At the end of a robot arm, this part joins the last wrist joint to a force sensor that carries the tool. Distances run from the wrist housing's face towards the tool; angles are anticlockwise as seen from the wrist.

- Wrist: its turning flange, 79.95 mm across, lies from 1 to 10 mm. Eight radial M3 countersunk screws enter it at 5.5 mm, at 28.5°, 67.5° and every 45° on, under a rubber band with an 87 mm seat. Its end edge at 10 mm has a 1.4 mm chamfer, which presses an O-ring of 1 mm cord into a corner of this part.
- Sensor: 70 mm across, from 31 to 47 mm, with a 21.95 mm pilot 2 mm long towards the wrist. Four M4 threads on a 50 mm circle, the first at −22.5°.
- Tool flange: 89 mm across, starting at 47 mm. It must not touch this part except through soft foam, which seals at a gap of 1.4 mm.
- Tool socket: M8 × 0.5, 7 mm barrel, 11 mm collar, at 18 mm and −90°. Its leads need room inside.
- Load 100 N and 10 N m. IP54.
- 10 a year.

The sensor must carry the whole tool load, so this part is a sleeve with a wall across it, and the sensor hangs from that wall. All of it is round, so it is turned in 6061-T6, then drilled.

The outside is 89 mm, flush with the tool flange. An 80 mm bore takes the wrist's flange, in a sleeve turned down to 87 mm for the band. The bore ends in a sharp corner at 10 mm, where the O-ring keeps water out. The cross wall is 4 mm thick, from 27 to 31 mm, with a 22 mm hole for the sensor's pilot and four 4.5 mm holes for its screws.

Between flange and wall is a room 74 mm across and 17 mm long for the leads. Beside it, a 12 mm spot face leaves exactly 7 mm of wall for the tool socket's thread.

Round the sensor the bore is 76 mm, 3 mm clear on every side. The rim ends at 45.6 mm, which leaves the 1.4 mm for foam, so only the foam's light push bypasses the sensor.

The model, in CadQuery:

```python
"""Tool housing. z = 0 is the wrist housing's face, and the tool lies towards -z, so the brief's distances are negative here."""

import cadquery as cq

CLEAR = {2.5: 2.9, 3: 3.4, 4: 4.5, 5: 5.5, 6: 6.6, 8: 9, 10: 11}
SINK = 2.24  # a countersunk head, in screw diameters
SUNK = 0.2  # such a head lies this far under a round face
LEAD_IN = 0.5

HOUSING_D = 90
BAND = 9  # width of the seam band and of the sleeve under it
SPIGOT = 80  # output flange, and the sleeve's bore
RADIAL = (3, 8, 8)  # screws under the band: size, length, count

SEAM_GAP = 1  # between a housing and the sleeve that its output turns
BAND_SUNK = 1.5
SEAT = HOUSING_D - 2 * BAND_SUNK
ODD_TURN = 6  # one screw of each seam stands off its even place, so that the seam closes one way only; it is the joint's zero mark
GASKET_GAP = 1.4
TOOL_BACK = -47  # of the tool flange
TOOL_RIM, TOOL_WEB = TOOL_BACK + GASKET_GAP, (-27, -31)  # the room behind the web takes the leads of sensor and socket
SENSOR_D, SENSOR_CIRCLE, SENSOR_TURN = 70, 50, 22.5
TOOL_SOCKET_Z = -18
TOOL_SOCKET_SPOT = (12, 0.5)


def half_section(*points):
    """The half section of a round piece from (diameter, z) corners; a third figure breaks that corner."""
    line = []
    for k, (d, z, *broken) in enumerate(points):
        here = cq.Vector(d / 2, z)
        beside = [cq.Vector(p[0] / 2, p[1]) for p in (points[k - 1], points[(k + 1) % len(points)])]
        line += [here + (other - here).normalized() * broken[0] for other in beside] if broken else [here]
    return cq.Workplane("XZ").polyline([(p.x, p.y) for p in line]).close()


def sink_sleeve(body):
    """Countersunk holes through a sleeve."""
    size, _, count = RADIAL
    head, hole, wall = SINK * size, CLEAR[size], (SEAT - SPIGOT) / 2
    sunk = (
        half_section((0, SUNK), (head + 4 * SUNK, SUNK), (hole, -SUNK - (head - hole) / 2), (hole, -wall - 1), (0, -wall - 1))
        .revolve(360, (0, 0, 0), (0, 1, 0))
        .rotate((0, 0, 0), (0, 1, 0), 90)
        .translate((SEAT / 2, 0, -SEAM_GAP - BAND / 2))
    )
    for k in range(count):
        body = body.cut(sunk.rotate((0, 0, 0), (0, 0, 1), (k + 0.5) * 360 / count + ODD_TURN * (k == 0)))
    return body


shoulder, room = -SEAM_GAP - BAND, SENSOR_D + 6
part = half_section(
    (room, TOOL_RIM), (HOUSING_D - 1, TOOL_RIM, LEAD_IN), (HOUSING_D - 1, shoulder), (SEAT, shoulder), (SEAT, -SEAM_GAP), (SPIGOT, -SEAM_GAP, LEAD_IN),
    (SPIGOT, shoulder),
    (SPIGOT - 6, shoulder), (SPIGOT - 6, TOOL_WEB[0]), (22, TOOL_WEB[0]), (22, TOOL_WEB[1]), (room, TOOL_WEB[1]),
).revolve(360, (0, 0, 0), (0, 1, 0))

sensor_screws = (
    cq.Workplane("XY", origin=(0, 0, TOOL_WEB[0]))
    .polarArray(SENSOR_CIRCLE / 2, -SENSOR_TURN, 360, 4)
    .circle(CLEAR[4] / 2)
    .extrude(TOOL_WEB[1] - TOOL_WEB[0])
)
part = part.cut(sensor_screws)

tool_socket = cq.Workplane("XZ", origin=(0, 0.5 + TOOL_SOCKET_SPOT[1] - HOUSING_D / 2, TOOL_SOCKET_Z))
part = part.cut(tool_socket.circle(TOOL_SOCKET_SPOT[0] / 2).extrude(2, combine=False))
part = part.cut(tool_socket.circle(8 / 2).extrude(-8, combine=False))

result = sink_sleeve(part)
```
